The sun gear on the motor shaft drives the first stage of a planetary gear motor with 5.1 N m at 1,400 rpm, in either direction and up to 24 hours a day. Measured forward from the motor's flange face, the shaft is 19 mm in diameter and 40 mm long with a 6 x 6 mm key at 4 to 36 mm; three 35-tooth, module 1 planets, at 36 mm radius, lie at 31.35 to 41.35 mm, and the face of their carrier, at 43 mm, floats by 0.5 mm each way. A 15 mm thrust button on the carrier's axis must reach the shaft's tip, the gear has to find the planets unseen as the motor slides on, and 2,500 are needed a year.

Planets of 35 teeth at 36 mm centres call for 2 x 36 - 35 = 37 teeth. Each tooth meets three planets in every turn relative to the carrier, about 3,100 times a minute, so the sun is 16MnCr5, hobbed and then case-hardened.

The planets sit at the very tip of the shaft. The gear is therefore 42 mm long, with 13 mm of teeth in front and a hub of 30 mm diameter behind. The hub is smaller than the 34.5 mm tooth roots, so the hob runs out freely, and 2.3 mm of wall remains at the keyway's corners. The key carries 5,100 / 9.5 = 537 N.

The front 2 mm of the teeth taper at 30 degrees, down to 18.3 mm radius, which eases them in as the motor goes on. The planets' tips reach in to 36 - 18.5 = 17.5 mm, so teeth can still butt end to end: the output shaft is turned slowly by hand until they slip into the planets' gaps, and only then are the motor's nuts tightened. The 19 mm bore runs right through and lets the thrust button in to the shaft. An M5 set screw in the hub, a quarter turn from the key, stops the sun from sliding.

The part in CadQuery (millimetres):

```python
"""First sun. Its tapered tooth ends ease it in between the planets as the motor goes on.

z = 0 is the toothed front end, 42 mm forward of the motor's flange face; z runs back toward the motor.
Names that end in _Z are stations counted from the gear housing's front wall.
"""

from math import acos, cos, degrees, pi, radians, sin, tan
import cadquery as cq

KEYS = {28: (8, 7, 4, 3.3), 19: (6, 6, 3.5, 2.8)}  # DIN 6885: width, height, depth in shaft, depth in hub
JOINT_Z = 114
GASKET_GAP = 0.35
ADAPTER_L = 25.3
MOTOR_Z = JOINT_Z + (ADAPTER_L + 2 * GASKET_GAP)
MODULE = 1
PRESSURE_ANGLE = 20
THINNING = 0.06
SUN_TEETH = (37, 19)
SUN_LEAD_IN = 2
FIRST_SUN_Z, FIRST_SUN_W, SUN_HUB_D, SET_SCREW_Z = 98, 13, 30, 126
MOTOR_SHAFT_D = 19


def polar(radius, angle):
    return radius * cos(radians(angle)), radius * sin(radians(angle))


def turned(profile):
    """Revolves what lies between the axis and a profile of (r, z)."""
    points = [(0, profile[0][1]), *profile, (0, profile[-1][1])]
    return cq.Workplane("XZ").polyline(points).close().revolve(360, (0, 0), (0, 1))


def gear(teeth, addendum=1, dedendum=1.25, thinning=THINNING, turn=0):
    """An involute spur outline with a tooth on +X."""
    pitch = MODULE * teeth / 2
    base, tip, root = pitch * cos(radians(PRESSURE_ANGLE)), pitch + addendum * MODULE, pitch - dedendum * MODULE
    start = max(base, root)
    middle = (start + tip) / 2

    def involute(r):
        return tan(acos(base / r)) - acos(base / r)

    def flank(r, tooth, side):
        half = (pi * MODULE / 2 - thinning) / (2 * pitch) + involute(pitch) - involute(max(r, base))
        return polar(r, turn + tooth * 360 / teeth + side * degrees(half))

    wire = cq.Workplane("XY").moveTo(*flank(root, 0, -1))
    for k in range(teeth):
        if root < base:
            wire = wire.lineTo(*flank(base, k, -1))
        wire = (
            wire.threePointArc(flank(middle, k, -1), flank(tip, k, -1))
            .threePointArc(flank(tip, k, 0), flank(tip, k, 1))
            .threePointArc(flank(middle, k, 1), flank(start, k, 1))
        )
        if root < base:
            wire = wire.lineTo(*flank(root, k, 1))
        wire = wire.threePointArc(flank(root, k + 0.5, 0), flank(root, k + 1, -1))
    return wire.close()


def tip_d(teeth):
    return MODULE * (teeth + 2)


SUN_TIP_R = tip_d(SUN_TEETH[0]) / 2
FIRST_SUN = [(SUN_TIP_R - SUN_LEAD_IN * tan(radians(30)), 0), (SUN_TIP_R, SUN_LEAD_IN), (SUN_TIP_R, FIRST_SUN_W)]

width, _, _, depth = KEYS[MOTOR_SHAFT_D]
length = MOTOR_Z - FIRST_SUN_Z

hub = cq.Workplane("XY").circle(SUN_HUB_D / 2).extrude(length)
bore = cq.Workplane("XY").circle(MOTOR_SHAFT_D / 2).extrude(length)
keyway = cq.Workplane("XY").center(MOTOR_SHAFT_D / 2, 0).rect(2 * depth, width).extrude(length)
set_screw = cq.Workplane("ZX").center(SET_SCREW_Z - FIRST_SUN_Z, 0).circle(5 / 2).extrude(SUN_HUB_D / 2)

result = (
    gear(SUN_TEETH[0], addendum=1.1, turn=180)
    .extrude(FIRST_SUN_W)
    .intersect(turned(FIRST_SUN))
    .union(hub)
    .cut(bore)
    .cut(keyway)
    .cut(set_screw)
)
```
